- Divides motor from gears in a waterproof servo, and holds both; 10,000 a year.
- Datum: top face of the 65.8 x 30 mm case; x from centre, z up. Case rim 0.8 mm, rebate 2.8 deep, 5.1 mm channels at (±28.9, ±11).
- x = -16.6: motor face at z = -1.8, M3 threads at y = ±8.5, centring boss 6.4 mm across and 1.6 high, 6 mm pinion up to z = 3.1. Above it a 3 mm gear pin, foot at z = 4, about 50 N. A gear turns round this pin on a 4.6 mm sleeve, foot at z = 6.5, inside a 13 mm hollow with its roof at z = 9.3; its pressed-on wheel must not slide down.
- x = -1.4: 5 mm bush, flange underside at z = 1.05, 330 N; 25.5 mm wheel at z = 1.6 to 3, meshing with the motor pinion.
- x = 15.85: bearing of 8 mm bore, z = 4.4 to 9.4, 600 N. Below, a 13 mm square potentiometer 4.5 thick, face at z = -5.6, held by 2 mm screws beside it; its 6 mm neck is 4 long, and its 4 mm shaft rises through the bearing.
- 2.5 mm screws enter each corner from below and above; the top cover needs locating. Both joints take a 1 mm O-ring; the top cover's rim is 0.8 mm too.

So many seats at different heights would take long milling, so the deck is one moulding in PA6-GF30.

The motor pinion stands where the first pin needs its foot. A tower 10.4 mm across, hollowed to 6.5, covers the pinion and holds the pin in a hole 2.45 mm deep. One side is cut away so that the large wheel reaches the pinion.

The bearing sits on a hollow 7.98 mm boss. Its 600 N acts 2.5 mm above the root: 1.5 N m on 44 mm³, or 34 MPa. Below the 2 mm plate, crossed webs 2 mm thick lead this load toward the rim.

Corner posts of 4.8 mm run down the case channels to take the long screws. Above them, 4.4 mm bosses locate the top cover and take its short screws. Spigot and upper step each leave a 0.75 mm gland for a 1 mm O-ring.

The part in FreeCAD (millimetres):

```python
"""Gear deck. Heights are from the servo's underside: the brief's z = 0, the top face of the case, is z = 38 here."""

import math
import FreeCAD as App
import Part
from FreeCAD import Vector

LENGTH = 65.8
WIDTH = 30
CORNER_R = 2
CASE_Z1 = 38
SCREW_X, SCREW_Y = 28.9, 11
DRAFT = 0.6
SLIP = 0.1  # play on each side, where a moulding goes into or over another piece
WHEEL_1 = (0.3, 83, 0, 0.04)
SMALL_PINION, STEEL_WHEEL = (0.4, 14, 0.2, 0.02), (0.4, 62, -0.2, 0.02)  # second and third mesh
PINION_3, OUTPUT_WHEEL = (0.5, 19, 0, 0.02), (0.5, 50, 0, 0.02)  # the steel meshes bear centres that are 0.05 too close


def tip_d(gear):
    module, teeth, shift, _ = gear
    return module * (teeth + 2 + 2 * shift)


def centres(pinion, wheel):
    return pinion[0] * (pinion[1] + wheel[1]) / 2


PIN_B_X = -1.4
PIN_A_X = PIN_B_X - centres(SMALL_PINION, STEEL_WHEEL)  # the motor stands under pin A
OUTPUT_X = PIN_B_X + centres(PINION_3, OUTPUT_WHEEL)
EDGE, LEAD_IN = 0.2, 0.3  # small and large chamfers
END_PLAY = 0.05
PIN_A_D = 3
PIN_A_Z = 42
PIN_A_PRESS = 0.03
PIN_B_D = 3
GEAR_1_Z = 39.6
GEAR_2_Z = 41.6
DRUM_H = 7.2
DRUM_WALL = 1.5  # the drum is hollow and passes over the motor tower
SLEEVE_D, SLEEVE_L = 4.6, 2.8  # the second pinion reaches down into the drum, so that its ground bore is long and the gear tips by only a quarter of a degree
PINION_2_Z = GEAR_2_Z + DRUM_H - DRUM_WALL - SLEEVE_L
OUTPUT_Z = 44.2
BEARING_BORE = 8
MOULDED_SLIP = 0.02
LOWER_H = 5
RECESS_H = 3.2
LOWER_Z = OUTPUT_Z + RECESS_H - LOWER_H
SLOT_H = 3
CHAMBER_W = 25
RIM, REBATE_H, REBATE_R = 0.8, 2.8, 2.2
GLAND_W = 0.75
SEAL_IN, SEAL_R = RIM + GLAND_W, REBATE_R - GLAND_W
REGISTER_H, SPIGOT_H, SPIGOT_WALL = 1.4, REBATE_H - SLIP, 2.5
SCREW_PILOT_D = 2
DECK_TOP_Z, DECK_T, FLANGE_Z = 39, 2, 39.2
STEP_Z, LIP_Z, SIDE_LIP_L, END_LIP_L, LIP_NOTCH = 40.5, 41.2, 50, 14.8, 9.4
TRAY_L, TRAY_W, TRAY_R = 59, 24.8, 0.4
BOSS_D, BOSS_Z, BOSS_MOUTH_D, BOSS_MOUTH_H, BOSS_PAD = 4.4, 42, 2.7, 1.2, 5
WHEEL_GAP = 0.3
POST_D, POST_Z, POST_SPLIT_Z = 4.8, 25, 33  # posts in the case's channels
TOWER_D, TOWER_ROOM_D, TOWER_ROOM_Z, COLLAR_D = 10.4, 6.5, 41.4, 7.6
MOTOR_SEAT_Z, MOTOR_HEAD_POCKET_D, MOTOR_PAD_L, MOTOR_PAD_W = 38.2, 6, 24, 9.6
SENSOR_BLOCK = 4.2
SENSOR_BLOCK_Z = 41.5
HUB_D, WEB_T, WEB_L = 10.4, 2, 22  # the hub and its crossed webs lead the lower bearing's 600 N toward the rim; the plate takes it over the last of the way
SENSOR_PILOT_D, SENSOR_PILOT_Z, SENSOR_NIP = 1.6, 37, 0.15  # the screw heads meet the potentiometer first
DECK_BUSH = (5, 7.5, PIN_B_D - 0.03, 3.35)  # its flange keeps the first wheel on its pinion
BUSH_FLANGE_H = 0.5
BUSH_PRESS = 0.06
BUSH_WALL = 1.8
MOTOR_Z = 36.2
MOTOR_SCREW_Y = 8.5
MOTOR_SCREW_D = 3
POT_W = 13
POT_H = 4.5
POT_BUSH_D = 6
POT_BUSH_H = 4
POT_SHAFT_D = 4
POT_SHAFT_L = 18
POT_Z = OUTPUT_Z + RECESS_H + SLOT_H - POT_SHAFT_L
POT_SCREW_Y = POT_W / 2 + SLIP + SENSOR_BLOCK / 2
CORNERS = [(x, y) for x in (-SCREW_X, SCREW_X) for y in (-SCREW_Y, SCREW_Y)]
MOTOR_SCREWS = [(PIN_A_X, y) for y in (-MOTOR_SCREW_Y, MOTOR_SCREW_Y)]
POT_SCREWS = [(OUTPUT_X, y) for y in (-POT_SCREW_Y, POT_SCREW_Y)]
UP = Vector(0, 0, 1)


def narrowing(height, draft):
    """What a drafted side moves inward over a height."""
    return abs(height) * math.tan(math.radians(draft))


def joined(arcs):
    """Closed wire of arcs and the straight lines between them."""
    edges = []
    for arc, following in zip(arcs, arcs[1:] + arcs[:1]):
        edges += [arc, Part.makeLine(arc.Vertexes[-1].Point, following.Vertexes[0].Point)]
    return Part.Wire(edges)


def outline(inset, z, radius=None):
    """The case's outline, inset all round, at height z."""
    radius = radius or CORNER_R - inset
    x, y = LENGTH / 2 - inset - radius, WIDTH / 2 - inset - radius
    corners = [(x, y), (-x, y), (-x, -y), (x, -y)]
    return joined([Part.makeCircle(radius, Vector(cx, cy, z), UP, 90 * i, 90 * i + 90) for i, (cx, cy) in enumerate(corners)])


def plate(inset, z0, z1, radius=None):
    """Straight-sided plate with the case's outline, from z0 up to z1."""
    return Part.Face(outline(inset, z0, radius)).extrude(Vector(0, 0, z1 - z0))


def drafted_plate(inset, z0, z1, radius):
    """Plate with the case's outline at z0, which narrows toward z1."""
    d = narrowing(z1 - z0, DRAFT)
    return Part.makeLoft([outline(inset, z0, radius), outline(inset + d, z1, radius - d)], True, True)


def block(place, length, width, z0, z1, draft=0):
    """Rectangular block centred on place, which narrows by draft from z0 toward z1."""
    x, y = place
    if not draft:
        return Part.makeBox(length, width, abs(z1 - z0), Vector(x - length / 2, y - width / 2, min(z0, z1)))
    wires = []
    for z, d in ((z0, 0), (z1, narrowing(z1 - z0, draft))):
        dx, dy = length / 2 - d, width / 2 - d
        wires.append(Part.makePolygon([
            Vector(x - dx, y - dy, z),
            Vector(x + dx, y - dy, z),
            Vector(x + dx, y + dy, z),
            Vector(x - dx, y + dy, z),
            Vector(x - dx, y - dy, z),
        ]))
    return Part.makeLoft(wires, True, True)


def pegs(places, d, z0, z1, draft=0, seam=0):
    """Round bosses or holes of diameter d at z0, which narrow by draft toward z1; seam is the angle where their sides close."""
    r0, r1 = d / 2, d / 2 - narrowing(z1 - z0, draft)
    if z1 < z0:
        z0, z1, r0, r1 = z1, z0, r1, r0
    shapes = []
    for x, y in places:
        base = Vector(x, y, z0)
        if draft:
            peg = Part.makeCone(r0, r1, z1 - z0, base)
        else:
            peg = Part.makeCylinder(r0, z1 - z0, base)
        if seam:
            peg.rotate(base, UP, seam)
        shapes.append(peg)
    return shapes


def sinks(places, d, z, way, size=LEAD_IN):
    """Lead-in chamfers at the mouths of holes of diameter d that run from z along way."""
    return pegs(places, d + 2 * size, z, z + way * 1.5 * size, 45)


def edges_at(shape, z):
    """The edges that lie flat at height z."""
    return [e for e in shape.Edges if abs(e.BoundBox.ZMin - z) < 0.01 and abs(e.BoundBox.ZMax - z) < 0.01]


def spigot(z, way):
    """Enters the case's rebate: a register that locates it, then the step that carries the O-ring."""
    shoulder, end = z + way * REGISTER_H, z + way * SPIGOT_H
    step = drafted_plate(RIM + SLIP, z, shoulder, REBATE_R)
    step = step.fuse(drafted_plate(SEAL_IN, shoulder, end, SEAL_R)).removeSplitter()
    return step.makeChamfer(EDGE, edges_at(step, end))


under, a, b, out = DECK_TOP_Z - DECK_T, [(PIN_A_X, 0)], [(PIN_B_X, 0)], [(OUTPUT_X, 0)]
swept_d = tip_d(WHEEL_1) + 2 * WHEEL_GAP
tower_top, collar_top, boss_top = PINION_2_Z - END_PLAY, PINION_2_Z + SLEEVE_L - SLIP, LOWER_Z + LOWER_H - EDGE

pads = []
for corner in CORNERS:
    pad = block(corner, BOSS_PAD, BOSS_PAD, DECK_TOP_Z, STEP_Z)
    pads.append(pad.makeFillet(1, [e for e in pad.Edges if e.BoundBox.ZLength > 1]))
tray = block((0, 0), TRAY_L, TRAY_W, DECK_TOP_Z, STEP_Z).cut(pads)
tray = tray.makeFillet(TRAY_R, edges_at(tray, DECK_TOP_Z))

ramps = []  # the lips' ends are ramps
for length, turn in ((SIDE_LIP_L, 0), (END_LIP_L, 90)):
    foot, crest = length / 2, length / 2 - (LIP_Z - STEP_Z)
    section = Part.makePolygon([
        Vector(-foot, -LENGTH / 2, STEP_Z),
        Vector(foot, -LENGTH / 2, STEP_Z),
        Vector(crest, -LENGTH / 2, LIP_Z),
        Vector(-crest, -LENGTH / 2, LIP_Z),
        Vector(-foot, -LENGTH / 2, STEP_Z),
    ])
    ramp = Part.Face(section).extrude(Vector(0, LENGTH, 0))
    ramp.rotate(Vector(0, 0, 0), UP, turn)
    ramps.append(ramp)
ring = block((0, 0), LENGTH - 2 * SEAL_IN, WIDTH - 2 * SEAL_IN, STEP_Z, LIP_Z).cut([
    block((0, 0), TRAY_L, TRAY_W, STEP_Z, LIP_Z),
    block(b[0], LIP_NOTCH, WIDTH, STEP_Z, LIP_Z),
])
lips = ramps[0].fuse(ramps[1]).removeSplitter().common(ring)

# plate, with the spigot below and the seal step and locating lip above
deck = plate(0, CASE_Z1, FLANGE_Z)
deck = deck.makeChamfer(EDGE, edges_at(deck, FLANGE_Z))
deck = deck.fuse(plate(SEAL_IN, FLANGE_Z, STEP_Z, SEAL_R)).removeSplitter()
deck = deck.fuse(spigot(CASE_Z1, -1)).removeSplitter()
deck = deck.cut(drafted_plate(SPIGOT_WALL, CASE_Z1 - SPIGOT_H, under, CORNER_R))
deck = deck.makeFillet(TRAY_R, edges_at(deck, under))
deck = deck.cut(tray)
deck = deck.fuse(lips).removeSplitter()

# corner bosses for the top cover, posts for the case screws
deck = deck.fuse(pegs(CORNERS, BOSS_D, STEP_Z, BOSS_Z - EDGE)).removeSplitter()
deck = deck.fuse(pegs(CORNERS, BOSS_D, BOSS_Z - EDGE, BOSS_Z, 45)).removeSplitter()
deck = deck.fuse(pegs(CORNERS, POST_D, under, POST_Z, DRAFT)).removeSplitter()
flare = 2 * (POST_SPLIT_Z - POST_Z) * math.tan(math.radians(0.5))
deck = deck.cut(pegs(CORNERS, SCREW_PILOT_D + flare, POST_Z, POST_SPLIT_Z, 0.5))
deck = deck.cut(pegs(CORNERS, SCREW_PILOT_D + flare, 2 * POST_SPLIT_Z - POST_Z, POST_SPLIT_Z, 0.5))
deck = deck.cut(pegs(CORNERS, BOSS_MOUTH_D, BOSS_Z, BOSS_Z - BOSS_MOUTH_H, 1))
deck = deck.cut(sinks(CORNERS, SCREW_PILOT_D + flare, POST_Z, 1))

# motor pad, the tower that carries pin A over the motor pinion, and the hub of the output; both are cut back for gear 1
pad_y = (MOTOR_PAD_L - MOTOR_PAD_W) / 2
slot = joined([Part.makeCircle(MOTOR_PAD_W / 2, Vector(PIN_A_X, y, MOTOR_Z), UP, start, start + 180) for y, start in ((pad_y, 0), (-pad_y, 180))])
deck = deck.fuse(Part.Face(slot).extrude(Vector(0, 0, under - MOTOR_Z))).removeSplitter()
deck = deck.fuse(pegs(a, TOWER_D, DECK_TOP_Z, tower_top, DRAFT)).removeSplitter()
# half a collar round the pinion's sleeve keeps the second wheel on its shoulder
collar = pegs(a, COLLAR_D, tower_top, collar_top)[0]
collar = collar.cut(pegs(a, SLEEVE_D + 2 * WHEEL_GAP, tower_top, collar_top))
collar = collar.cut(Part.makeBox(COLLAR_D, COLLAR_D, collar_top - tower_top, Vector(PIN_A_X, -COLLAR_D / 2, tower_top)))
deck = deck.fuse(collar).removeSplitter()
deck = deck.fuse(pegs(out, HUB_D, DECK_TOP_Z, LOWER_Z, DRAFT, seam=180)).removeSplitter()
deck = deck.cut(pegs(b, swept_d, tower_top, DECK_TOP_Z, DRAFT, seam=45))
deck = deck.cut(pegs(a, TOWER_ROOM_D, MOTOR_Z, TOWER_ROOM_Z, DRAFT))
deck = deck.cut(sinks(a, TOWER_ROOM_D, MOTOR_Z, 1))
deck = deck.cut(pegs(a, PIN_A_D - PIN_A_PRESS, tower_top, PIN_A_Z))
deck = deck.cut(sinks(a, PIN_A_D - PIN_A_PRESS, tower_top, -1, EDGE))
deck = deck.cut(pegs(MOTOR_SCREWS, MOTOR_HEAD_POCKET_D, DECK_TOP_Z, MOTOR_SEAT_Z))
deck = deck.cut(pegs(MOTOR_SCREWS, MOTOR_SCREW_D + 2 * SLIP, MOTOR_SEAT_Z, MOTOR_Z))

# seat of pin B's bush
bush_d = DECK_BUSH[0]
bush_seat = GEAR_1_Z - END_PLAY - BUSH_FLANGE_H
deck = deck.fuse(pegs(b, bush_d + 2 * BUSH_WALL, under, MOTOR_Z + EDGE)).removeSplitter()
deck = deck.fuse(pegs(b, bush_d + 2 * BUSH_WALL, DECK_TOP_Z, bush_seat)).removeSplitter()
deck = deck.cut(pegs(b, bush_d - BUSH_PRESS, bush_seat, MOTOR_Z))
deck = deck.cut(sinks(b, bush_d - BUSH_PRESS, bush_seat, -1, EDGE))

# seat of the lower bearing; webs run from its hub toward the rim, and tie it to the blocks that key the potentiometer and take its screws
deck = deck.fuse(block(out[0], SENSOR_BLOCK, 2 * POT_SCREW_Y + SENSOR_BLOCK, DECK_TOP_Z, SENSOR_BLOCK_Z)).removeSplitter()
for web_x, web_y in ((WEB_T, CHAMBER_W - 1), (WEB_L, WEB_T)):
    deck = deck.fuse(block(out[0], web_x, web_y, under, POT_Z, DRAFT)).removeSplitter()
deck = deck.fuse([block(place, SENSOR_BLOCK, SENSOR_BLOCK, under, POT_Z - POT_H + SENSOR_NIP, DRAFT) for place in POT_SCREWS]).removeSplitter()
deck = deck.cut(pegs(POT_SCREWS, SENSOR_PILOT_D + 0.1, POT_Z - POT_H, SENSOR_PILOT_Z, 0.5))
deck = deck.fuse(pegs(out, HUB_D, under, POT_Z, DRAFT)).removeSplitter()
deck = deck.fuse(pegs(out, BEARING_BORE - MOULDED_SLIP, LOWER_Z, boss_top - LEAD_IN)).removeSplitter()
deck = deck.fuse(pegs(out, BEARING_BORE - MOULDED_SLIP, boss_top - LEAD_IN, boss_top, 30)).removeSplitter()
deck = deck.cut(pegs(out, POT_BUSH_D + 2 * SLIP, POT_Z, POT_Z + POT_BUSH_H + EDGE, DRAFT))
deck = deck.cut(sinks(out, POT_BUSH_D + 2 * SLIP, POT_Z, 1))
deck = deck.cut(pegs(out, POT_SHAFT_D + 0.6, POT_Z + POT_BUSH_H, boss_top, DRAFT))

result = deck.removeSplitter()
Part.show(result)
```
